A drone pilot's small camera hangs between two upright posts in the nose, and one holder on each post carries it. Take the post's axis and the underside of the plate above it as datum.

- Post: 6 mm round, 36 mm long between plates.
- Camera: side face 13 mm inboard of the axis. Its M2 screw hole, 4 mm deep, lies 8 mm behind the axis and 4 mm below the plate.
- The camera weighs 9 g and is tipped up about 25 degrees; the screw clamps the angle.
- The M2 screw is 6 mm long.
- On each post a separate 19 mm sleeve stands between the lower plate and the holder, and keeps the holder up against the plate above.
- Keep within 7 mm outboard of the axis.
- One design must serve left and right.
- 400 a year.

With 9 g to hold, shape matters more than strength, and 400 a year doesn't pay for a mould. So the holder is printed in PA12.

A 9 mm ring, 17 mm tall, slides on the post with a 6.2 mm bore. Over that length the play lets it rock by less than 1 degree. From the ring a 3 mm web runs inboard to a 3 mm cheek, which lies flat on the camera's side. The 6 mm screw passes the cheek and enters the camera by 3 mm, so it doesn't bottom.

The cheek has two 2.2 mm holes, 4.5 mm above and below mid-height. With the ring's end against the plate, the upper one falls 4 mm below it. Turned over, the same piece fits the other post and uses its other hole.

The part in CadQuery (millimetres):

```python
"""Pilot camera holder, as it sits on the left post. The origin is on the post's axis at the ring's mid-height, 8.5 mm below the plate. X points forward, Z up, and inboard is -Y."""

import cadquery as cq

SIDES = (1, -1)
PLATE_T = 4
PAD_T = 4
STRAP_T = 2
PACK_H = 57
POST_L = 36
LANDING_Z = STRAP_T
PACK_Z = LANDING_Z + PLATE_T + PAD_T
FLOOR_Z = PACK_Z + PACK_H + PAD_T
BAY_Z = FLOOR_Z + PLATE_T
MIDDLE_Z = BAY_Z + POST_L
POST_X, POST_Y = (96, 36, -36, -96), 23
PILOT_X = 88
PILOT_Z = MIDDLE_Z - 4
PILOT_W = 20
HOLDER_D, HOLDER_BORE, HOLDER_H, CHEEK_T = 9, 6.2, 17, 3


def paired(points):
    return [(x, side * y) for x, y in points for side in SIDES]


reach, back = POST_Y - PILOT_W / 2, PILOT_X - POST_X[0]
cheek = (
    cq.Workplane("XY")
    .polyline([(back - 5, -reach), (-1, -reach), (-1, -1), (-4, -1), (-4, CHEEK_T - reach), (back - 5, CHEEK_T - reach)])
    .close()
    .extrude(HOLDER_H / 2, both=True)
    .edges(cq.selectors.NearestToPointSelector((-4, CHEEK_T - reach, 0)))
    .fillet(1)
    .edges("|Z and (<X or <Y)")
    .fillet(0.5)
)
bore = cq.Workplane("XY").circle(HOLDER_BORE / 2).extrude(HOLDER_H / 2, both=True)
# two holes, so that it serves either side
holes = (
    cq.Workplane("XZ")
    .pushPoints(paired([(back, PILOT_Z - MIDDLE_Z + HOLDER_H / 2)]))
    .circle(1.1)
    .extrude(reach)
)
holder = (
    cq.Workplane("XY")
    .circle(HOLDER_D / 2)
    .extrude(HOLDER_H / 2, both=True)
    .union(cheek)
    .cut(bore)
    .cut(holes)
)

result = holder
```
